In a two-stage belt drive that turns a robot's tool, this is the large wheel of the first stage. It sits on the intermediate shaft, directly above the second stage's pinion.

Heights from the pinion's top face:
- first belt: 3GT, 9 mm wide, from 1.0 to 10.0; 18 teeth drive 53; the small pulley has one flange, above the belt, with its underside at 10.25
- second belt: its upper edge runs at −1.2 and may climb
- ball bearing's inner ring, 8 × 12.5 mm: face at 13.3; the shaft's end screw clamps the stack through your part
- another pulley, 41 mm across, turns 43.8 mm away with its underside at 10.8

The shaft is 8 mm with a 2 × 2 × 10 mm key, standing 0.8 mm proud, centred at 6.65. Torque peaks at 2.8 N·m, speed at 1000 rpm. Dry, indoors, 500 a year.

Only 13.3 mm of shaft is free, and the neighbouring pulley overlaps this one in plan, so everything wide has to end below 10.8 mm. The teeth stop at 10.1 mm, just above the belt. From there a 12 mm hub reaches the bearing and touches only its inner ring.

A single rim, 0.8 mm thick and 52.5 mm across, does two jobs. It carries the first belt from below, and its underside keeps the second belt from climbing. A rim above the teeth would leave no working gap under the neighbour; the small pulley's flange keeps the first belt from climbing instead.

The pulley is turned from 6061-T6, its 53 grooves are milled, the keyway is broached, and it is anodised. At peak the key presses with 2.8 N·m / 4 mm = 700 N on about 0.8 × 8 mm, or 110 MPa, well under the alloy's yield. The keyway is 1 mm deep and leaves 0.9 mm of wall in the hub at its corners.

CAD program (build123d, mm):

```python
"""Idler pulley. Its rim carries the first belt, and guides the second from above."""

import math
from build123d import *

LEAD_IN = 0.5
BELT_PITCH = 3
BELT_LAND = 0.38
GROOVE_D, TOOTH_DEPTH, FLARE_D, FLARE_OUT = 1.9, 1.25, 3, 0.9
MOTOR_BELT = dict(teeth=62, large=53, small=18, width=9, z=243.2)
RIM_T = 0.8
PINION_Z, PINION_L, IDLER_D, IDLER_HUB_D, IDLER_FACE, IDLER_RIM = 221, 16.7, 8, 12, 9.3, 52.5
IDLER_KEY_W = 2
IDLER_KEYWAY = 1
BEARING_ZS = (251, 282)
UP, DOWN = (Align.CENTER, Align.CENTER, Align.MIN), (Align.CENTER, Align.CENTER, Align.MAX)
FLIP = Rot(180, 0, 0)


def sin(degrees):
    return math.sin(math.radians(degrees))


def cos(degrees):
    return math.cos(math.radians(degrees))


def circle(diameter, count, start=0):
    """Places on a bolt circle."""
    return [(diameter / 2 * cos(a), diameter / 2 * sin(a)) for a in (start + 360 * k / count for k in range(count))]


def drill(diameter, depth):
    Cylinder(diameter / 2, depth, align=DOWN, mode=Mode.SUBTRACT)


def seat(diameter, depth):
    """A bore with a lead-in."""
    drill(diameter, depth)
    Cone(diameter / 2, diameter / 2 + LEAD_IN, LEAD_IN, align=DOWN, mode=Mode.SUBTRACT)


def pitch_r(teeth):
    return teeth * BELT_PITCH / (2 * math.pi)


def tip_r(teeth):
    return pitch_r(teeth) - BELT_LAND


def grooves(teeth):
    """Centres of a pulley's round grooves; one lies on -x."""
    return circle(2 * (tip_r(teeth) - TOOTH_DEPTH) + GROOVE_D, teeth, 180)


def flares(teeth):
    return circle(2 * (tip_r(teeth) + FLARE_OUT), teeth, 180)


def toothed(teeth, z=0):
    with BuildSketch(Plane.XY.offset(z)) as wheel:
        Circle(tip_r(teeth))
        with Locations(grooves(teeth)):
            Circle(GROOVE_D / 2, mode=Mode.SUBTRACT)
        with Locations(flares(teeth)):
            Circle(FLARE_D / 2, mode=Mode.SUBTRACT)
    return wheel.sketch


IDLER_PULLEY_Z = PINION_Z + PINION_L
IDLER_PULLEY_L = BEARING_ZS[0] - IDLER_PULLEY_Z

with BuildPart() as pulley:
    Cylinder(IDLER_RIM / 2, RIM_T, align=UP)
    extrude(toothed(MOTOR_BELT["large"], RIM_T), IDLER_FACE)
    with Locations((0, 0, IDLER_PULLEY_L)):
        Cylinder(IDLER_HUB_D / 2, IDLER_PULLEY_L, align=DOWN)
    with Locations(FLIP):
        seat(IDLER_D, IDLER_PULLEY_L)
    Box(IDLER_D / 2 + IDLER_KEYWAY, IDLER_KEY_W, IDLER_PULLEY_L, align=(Align.MIN, Align.CENTER, Align.MIN), mode=Mode.SUBTRACT)

result = pulley.part
```
